A small job: the smiling mouth of a serving robot, which hides its microphone. We make 60 robots a year.

The face is a shell 2.2 mm thick, part of a ball of 134 mm outer radius. It has a smile-shaped opening, about 31.6 mm wide and 7.4 mm high in the middle, whose axis points to the ball's centre. The mouth is glued in there from outside, in its own colour, and should show as a slightly raised shape.

The microphone is a capsule, 4 mm across and 1.5 mm thick, with its leads at the back. It belongs on the opening's axis, close behind the surface, and must hear a guest at the table. There is no load except a wiping cloth.

To glue well in a 2.2 mm shell, the mouth shouldn't be a thin skin. I make it a plug about 7 mm deep, with straight sides 0.1 mm clear of the opening. Its front is part of a ball of 134.8 mm radius, so that it stands 0.8 mm proud and reads as a separate shape. Straight sides alone wouldn't stop it at that height, so a lip runs round the front, 1 mm wide and 0.8 mm thick. The lip's underside follows the face's ball of 134 mm, and the mouth is pressed in from outside until the lip rests on the face. A lip of only 0.3 mm could be wrong by nearly as much, and leave the mouth almost flush; this one still stands 0.5 mm proud if it is printed 0.3 mm too thin.

The microphone goes in from behind, down a 4.1 mm bore that stops 1.8 mm short of the front. A 2.5 mm hole lets the sound in and leaves a shoulder for the capsule to rest on. The smile is only about 7 mm high there, so the bore has at least 1.2 mm of wall beside it.

Nylon powder printing makes the curved front and stepped bore in one go, but it can stray by 0.2 to 0.3 mm, which is more than the gaps here. So a 4.1 mm drill with its end ground flat, turned by hand down to the shoulder, clears the bore for the capsule, and the opening's edge in the face is filed until the plug slides in. On the plug, the lip would be in the file's way just where the shell sits; in the face, the lip covers what is filed off. Only the front and the lip's rim are painted before the mouth is glued in, and the opening's edge is masked when the face is painted. A coat of 0.05 mm on the plug's sides and another on the opening's edge would fill the 0.1 mm gap, and the glue would hold only as well as the paint.

The part in CadQuery (millimetres):

```python
"""Mouth. Carries the microphone."""

import cadquery as cq

HEAD_R = 134
MOUTH_OUTLINE = [(-21, 5, 1.5), (0, -7, 20), (21, 5, 1.5), (0, 3, 60)]
MOUTH_DEEP = 7
LIP_W, LIP_T = 1, 0.8  # the lip rests on the face and sets how far the mouth stands proud
MICROPHONE_R = 131.5
MICROPHONE_D = 4
MICROPHONE_H = 1.5
BACK = HEAD_R - MOUTH_DEEP


def ball(r):
    return cq.Workplane("XZ").sphere(r)


def rounded(corners, z):
    """Lines through the corners (x, y, radius), each corner rounded."""
    wire = cq.Wire.makePolygon([cq.Vector(x, y, z) for x, y, _ in corners], close=True)
    for x, y, r in corners:
        p = cq.Vector(x, y, z)
        corner = min(wire.Vertices(), key=lambda v: (v.Center() - p).Length)
        wire = wire.fillet2D(r, [corner])
    return wire


outline = cq.Workplane("XY").add(rounded(MOUTH_OUTLINE, BACK))

# its sides stay bare for the glue, and the opening's edge in the face is masked
mouth = outline.toPending().extrude(2 * MOUTH_DEEP)

lip = (
    cq.Workplane("XY")
    .add(rounded(MOUTH_OUTLINE, BACK))
    .toPending()
    .offset2D(LIP_W)
    .extrude(2 * MOUTH_DEEP)
    .cut(ball(HEAD_R))
)
mouth = mouth.union(lip).intersect(ball(HEAD_R + LIP_T))

for z, d in ((MICROPHONE_R + MICROPHONE_H, MICROPHONE_D + 0.1), (HEAD_R + 1, 2.5)):
    mouth = mouth.cut(cq.Workplane("XY", origin=(0, 0, BACK)).circle(d / 2).extrude(z - BACK))

result = mouth
```
